- Turns a row of sack needles through 90°, driven by an air cylinder.
- Datum: the axis of the needle bar, a horizontal stainless hexagon 25 mm across flats. At the start the needles point down and two flats lie level.
- The cylinder pushes outward from the gripper's middle, along a line that falls 8° below level at both ends of its stroke. Stroke 80 mm, bore 50 mm, air up to 0.8 MPa: 1.57 kN.
- Its rod fork has a slot 12.2 mm wide and a 12 mm pin. The fork is 24 mm high, and its slot is closed 24 mm behind the pin.
- The needles swing inward as the rod extends.
- A moving pad has a 20 mm wide notch for this part beside the bar.
- The part must not creep along the bar. It works close to sacks of feed and flour, so it must neither rust nor shed a coating.
- 120 a year.

An 80 mm stroke across 90° fixes the radius: 40 / sin 45° = 56.6 mm. At mid-stroke the arm should stand square to the cylinder, so it starts 53° above level, towards the gripper's middle. The shortest effective arm, at both ends, is 40 mm.

Stainless 304 does not rust here and needs no coating. The outline is laser-cut from 12 mm plate together with a 25.3 mm hexagon that drives the bar without a key. Grinding to 11.8 mm lets the part enter the fork's slot, and the eye is reamed to 12 mm.

With the needles level, the fork leans 45° over the arm. Its inner corner comes within 8.5 mm of the arm's centreline, so that side is cut back to 6.5 mm. The other side keeps the width. Beside the hub, 1,570 × 32.6 N mm on a 24 × 11.8 mm section gives about 46 MPa.

An M6 set screw through the 48 mm hub bears on a flat of the bar and stops creep.

CAD program (CadQuery, mm):

```python
"""Lever. The bar's axis is z, +y is up, and +x points to the gripper's middle. Lies as it does with the needles upright; its relieved side clears the fork, and a set screw bears on the lower flat of the bar."""

from math import cos, radians, sin

import cadquery as cq


def polar(r, angle):
    return r * cos(radians(angle)), r * sin(radians(angle))


BAR_AF = 25
RAM_STROKE = 80
RAM_TILT = 8
JAW_SWING = 90  # from upright to level, so that the sack's weight cannot draw it off the needles
LEVER_T = 11.8
LEVER_HUB = 24
LEVER_EYE = 12
LEVER_RELIEF = 6.5
PIN_D = 12
LEVER_L, LEVER_AIM = RAM_STROKE / 2 / sin(radians(JAW_SWING / 2)), 90 - JAW_SWING / 2 + RAM_TILT
LEVER_PIN = polar(LEVER_L, LEVER_AIM)


arm = (
    cq.Workplane("XY")
    .polyline([(0, -LEVER_RELIEF), (LEVER_L, -LEVER_RELIEF), (LEVER_L, LEVER_EYE - 1), (0, LEVER_HUB - 2)])
    .close()
    .extrude(LEVER_T)
    .rotate((0, 0, 0), (0, 0, 1), LEVER_AIM)
)
eye = cq.Workplane("XY").moveTo(*LEVER_PIN).circle(LEVER_EYE).extrude(LEVER_T)
bar = cq.Workplane("XY").polygon(6, (BAR_AF + 0.3) / cos(radians(30))).extrude(LEVER_T)
pin = cq.Workplane("XY").moveTo(*LEVER_PIN).circle(PIN_D / 2).extrude(LEVER_T)
set_screw = cq.Workplane("XZ", origin=(0, -LEVER_HUB, LEVER_T / 2)).circle(6 / 2).extrude(-LEVER_HUB)

lever = (
    cq.Workplane("XY")
    .circle(LEVER_HUB)
    .extrude(LEVER_T)
    .union(arm)
    .union(eye)
    .cut(bar)
    .cut(pin)
    .cut(set_screw)
)

result = lever
```
